Datum: the pivot axis, lever shut, y rearward, z from mid-height. This lever plugs a server drive in and out and is the tray's handle.

- Pivot: 2.5 mm pin between flanges 13.4 apart. The tray is 15 high.
- Bay post: inner edge x 5.8, rear face y -0.8, front face y -4.3. Move the tray 4 each way against 60 N, with 20 N at most by hand. Open, nothing behind the post's front face may pass x 5.8.
- Open stop: the front edge of the tray's steel end wall, x 3.7 to 4.5, met at 54 degrees. Two slots for claws, z 1.6 to 3.8 above and below mid-height, run from this edge back to y 7.4. They part it into three lands, the middle one at y -2.45 and the outer two at y -2.6.
- Latch: a hook 3.6 high at x -47.7, its face at y -1.75; shut stop at y 0.5.
- Face insert: 12 high at the back and 12.5 at the front, front at y -7.9, three windows every 12 centred on x -25.9, 1.8 rivets at x -45.25 and -6.55, y -5.
- Return spring: 3.8 outside, 3.3 long, round the pin.

300,000 a year; two slides at most.

The hand's 20 N against 60 N calls for a long arm and short claws. The tip is 50.9 from the pivot and the post 5.8, so the shut lever needs 60 × 5.8 / 50.9 = 6.8 N, and just under 10 N with 4 mm to go, before friction.

Two claws share the load. At about 37 N each their thin section sees some 65 MPa, so the lever is a zinc die casting. They reach 8.6 shut but only 5.5 when open at 54 degrees, and so pass the post. The heel pushes on the post's front face to unplug.

Two cover plates, 1.2 to 1.4 thick, are joined by ribs behind the insert's dividers, by a web across the heel and by the knuckle, 13 high. The space between the plates takes the insert, and the gap between the claws takes the spring. A post at the tip carries the latch lip. A front slide forms the insert's room and a rear slide the lip and the spring's room.

The model, in FreeCAD:

```python
"""Lever. One zinc casting: two cover plates, joined by ribs and the knuckle. The upper half is drawn and mirrored."""

import FreeCAD as App
import Part
from FreeCAD import Vector
from math import cos, radians, sin, tan

DIE_DRAFT = 2
FIT = 0.1
HEIGHT = 15
MID = HEIGHT / 2
EAR = -11.6
PIVOT_X, PIVOT_Y = 31.4, -9
RAIL_IN = 35.1  # SFF-8201: the drive is 69.85 +-0.25 wide
FACE = -17
JAMB_Y = -8.5
PLAY = 0.15
PAWL_Y = -2.35
PAWL_H = 3.6
CATCH_Y = -8.4
OPEN = 54
LEVER_FRONT, LEVER_BACK, LEVER_TIP, TIP_BACK = FACE - PIVOT_Y, -1.4, -50.9, -47.1
LEVER_HEEL, HEEL_BACK, HEEL_ROOT, PLATE_IN = 5.2, -5.6, 0.2, 6.1
WEB_X0, WEB_X1, WEB_FRONT, WEB_RAMP = -1.6, 4, -6.4, 1.2  # joins the two plates' heels behind the insert
CLAW_TIP, CLAW_FRONT, CLAW_NOSE_R = 8.6, -0.8, 0.5  # the claws reach x = 5.5 open and 8.6 shut
CLAW_LOW = 1.9
CLAW_HIGH = 3.5
LAND_Y = EAR + 0.15  # the end wall's middle land stands back by the knuckle's draft, so that all three lands stop it
WINDOW_X = -25.9
WINDOW_W = 10.7
WINDOW_PITCH = 12
GRILLE_X0, GRILLE_X1 = WINDOW_X - WINDOW_PITCH - WINDOW_W / 2, WINDOW_X + WINDOW_PITCH + WINDOW_W / 2
RIB_FRONT = -2.8
KNUCKLE_H, KNUCKLE_R, BORE_D, SPRING_ROOM_X, SPRING_ROOM_Y = 13, 2.6, 2.7, -4.2, -2.3
POST_X, LIP_TIP, LIP_FRONT, LIP_BACK = -46.9, -48.9, PAWL_Y + CATCH_Y + 2 * PLAY - PIVOT_Y, JAMB_Y - PIVOT_Y  # latch lip
RIVETS = [(GRILLE_X0 - 2, -5), (GRILLE_X1 + 2, -5)]
RIVET_HEAD_D = 3.2
RIVET_HEAD_H = 0.55
RIVET_D = 1.8


def outline(corners, z, inset=0):
    """A polygon as a wire at height z; a corner's third number is its radius. Inset needs counterclockwise corners."""
    points = [Vector(c[0], c[1], z) for c in corners]
    up = Vector(0, 0, 1)
    bends = []
    for i, corner in enumerate(corners):
        n1 = up.cross(points[i] - points[i - 1]).normalize()
        n2 = up.cross(points[(i + 1) % len(points)] - points[i]).normalize()
        side = 1 if n1.cross(n2).z > 0 else -1  # 1 where the outline turns left
        radius = corner[2] - side * inset if len(corner) == 3 else 0
        mitre = (n1 + n2) * (1 / (1 + n1.dot(n2)))
        centre = points[i] + mitre * (inset + side * radius)
        middle = (n1 + n2).normalize()
        bends.append([centre - n * (side * radius) for n in (n1, middle, n2)])
    edges = []
    for i, corner in enumerate(corners):
        if len(corner) == 3:
            edges.append(Part.Arc(*bends[i]).toShape())
        edges.append(Part.LineSegment(bends[i][2], bends[(i + 1) % len(bends)][0]).toShape())
    return Part.Wire(edges)


def prism(corners, z, height):
    """An outline extruded upwards from z."""
    return Part.Face(outline(corners, z)).extrude(Vector(0, 0, height))


def drafted_prism(corners, z, height):
    """An outline extruded upwards from z, which narrows by the die's draft."""
    top = outline(corners, z + height, height * tan(radians(DIE_DRAFT)))
    return Part.makeLoft([outline(corners, z), top], True, True)


def shut(x, y):
    """Where a point of the frame lies on the open lever."""
    dx, dy, turn = x - PIVOT_X, y - PIVOT_Y, radians(OPEN)
    return dx * cos(turn) + dy * sin(turn), dy * cos(turn) - dx * sin(turn)


def tapered_gap(y, half, reach, x, length):
    """A room 2 x half high at y, which opens by the die's draft as it runs on by reach; it starts at x."""
    far = half + abs(reach) * sin(radians(DIE_DRAFT))
    corners = [(y, -half), (y + reach, -far), (y + reach, far), (y, half), (y, -half)]
    wire = Part.makePolygon([Vector(x, cy, cz) for cy, cz in corners])
    return Part.Face(wire).extrude(Vector(length, 0, 0))


def knuckle():
    """The upper half of the lever's hub, with the face that stops on the frame's end wall, the heel's web and a cam claw."""
    web_back = HEEL_BACK + PLATE_IN * tan(radians(DIE_DRAFT))
    web_root = (LAND_Y - PIVOT_Y - web_back * cos(radians(OPEN))) / sin(radians(OPEN))
    hub = drafted_prism([
        (GRILLE_X1, LEVER_FRONT), (LEVER_HEEL, LEVER_FRONT), (LEVER_HEEL, web_back), (web_root, web_back, 0.4),
        (*shut(RAIL_IN - 1, LAND_Y), 0.4), (KNUCKLE_R, -1, 2), (KNUCKLE_R, KNUCKLE_R, 1.8), (-2, KNUCKLE_R, 1.8),
        (-4.4, LEVER_BACK + 0.3, 1), (GRILLE_X1, LEVER_BACK + 0.3)], 0, KNUCKLE_H / 2)
    # Room for the insert
    room = prism([
        (GRILLE_X1, RIB_FRONT), (SPRING_ROOM_X - FIT, RIB_FRONT, 1.9), (SPRING_ROOM_X, HEEL_BACK), (WEB_X0, HEEL_BACK),
        (WEB_X0 + WEB_RAMP, WEB_FRONT), (WEB_X1, WEB_FRONT), (WEB_X1, web_back),
        (LEVER_HEEL, web_back), (LEVER_HEEL, LEVER_FRONT), (GRILLE_X1, LEVER_FRONT)], 0, KNUCKLE_H / 2)
    claw = prism([
        (0, SPRING_ROOM_Y), (2, SPRING_ROOM_Y), (4.5, CLAW_FRONT, 2), (CLAW_TIP, CLAW_FRONT, CLAW_NOSE_R),
        (CLAW_TIP, CLAW_FRONT + 2 * CLAW_NOSE_R, CLAW_NOSE_R), (0.8, KNUCKLE_R - 0.2)], CLAW_LOW, CLAW_HIGH - CLAW_LOW)
    return hub.cut(room).fuse(claw)


# Cover plate
lever = drafted_prism([
    (LEVER_TIP, LEVER_FRONT, 0.6), (LEVER_HEEL, LEVER_FRONT, 1), (LEVER_HEEL, HEEL_BACK, 0.6),
    (HEEL_ROOT, HEEL_BACK, 1.5), (-3.6, LEVER_BACK, 1), (TIP_BACK, LEVER_BACK, 0.6)], PLATE_IN, MID - PLATE_IN)
top_face = max(lever.Faces, key=lambda face: face.CenterOfMass.z)
lever = lever.makeFillet(0.4, top_face.Edges)
lever = lever.cut(tapered_gap(LEVER_BACK, PLATE_IN, -10, LEVER_TIP, -2 * LEVER_TIP))
for x, y in RIVETS:
    lever = lever.cut(Part.makeCylinder((RIVET_D + FIT) / 2, HEIGHT, Vector(x, y, 0)))
    lever = lever.cut(Part.makeCylinder(RIVET_HEAD_D / 2 + PLAY, HEIGHT, Vector(x, y, MID - RIVET_HEAD_H)))

# Knuckle with its countersunk bore
sink_r = (BORE_D + 0.5) / 2
sink_h = sink_r / tan(radians(30))
lever = lever.fuse(knuckle())
lever = lever.cut(Part.makeCylinder(BORE_D / 2, KNUCKLE_H / 2))
lever = lever.cut(Part.makeCone(0, sink_r, sink_h, Vector(0, 0, KNUCKLE_H / 2 - sink_h)))

# Ribs behind the insert's dividers, and the tip's post with the latch lip
rib_depth = LEVER_BACK - RIB_FRONT
post = Part.makeBox(GRILLE_X0 - POST_X, rib_depth, KNUCKLE_H / 2, Vector(POST_X, RIB_FRONT, 0))
rib_w = WINDOW_PITCH - WINDOW_W
ribs = [
    Part.makeBox(rib_w, rib_depth, KNUCKLE_H / 2, Vector(x - rib_w / 2, RIB_FRONT, 0))
    for x in (WINDOW_X - WINDOW_PITCH / 2, WINDOW_X + WINDOW_PITCH / 2)
]
lip = prism([
    (LIP_TIP, LIP_FRONT), (GRILLE_X0 - 0.6, LIP_FRONT), (GRILLE_X0 - 0.6, LIP_BACK, 0.4),
    (LIP_TIP + 1.3, LIP_BACK, 0.4), (LIP_TIP, LIP_FRONT + 0.4)], 0, PAWL_H / 2)
for part in [post, *ribs, lip]:
    lever = lever.fuse(part)
lever = lever.removeSplitter()
lever = lever.fuse(lever.mirror(Vector(0, 0, 0), Vector(0, 0, 1))).removeSplitter()
lever = lever.cut(tapered_gap(SPRING_ROOM_Y, CLAW_LOW, 10, SPRING_ROOM_X, 2 * CLAW_TIP))

result = lever.removeSplitter()
Part.show(result)
```
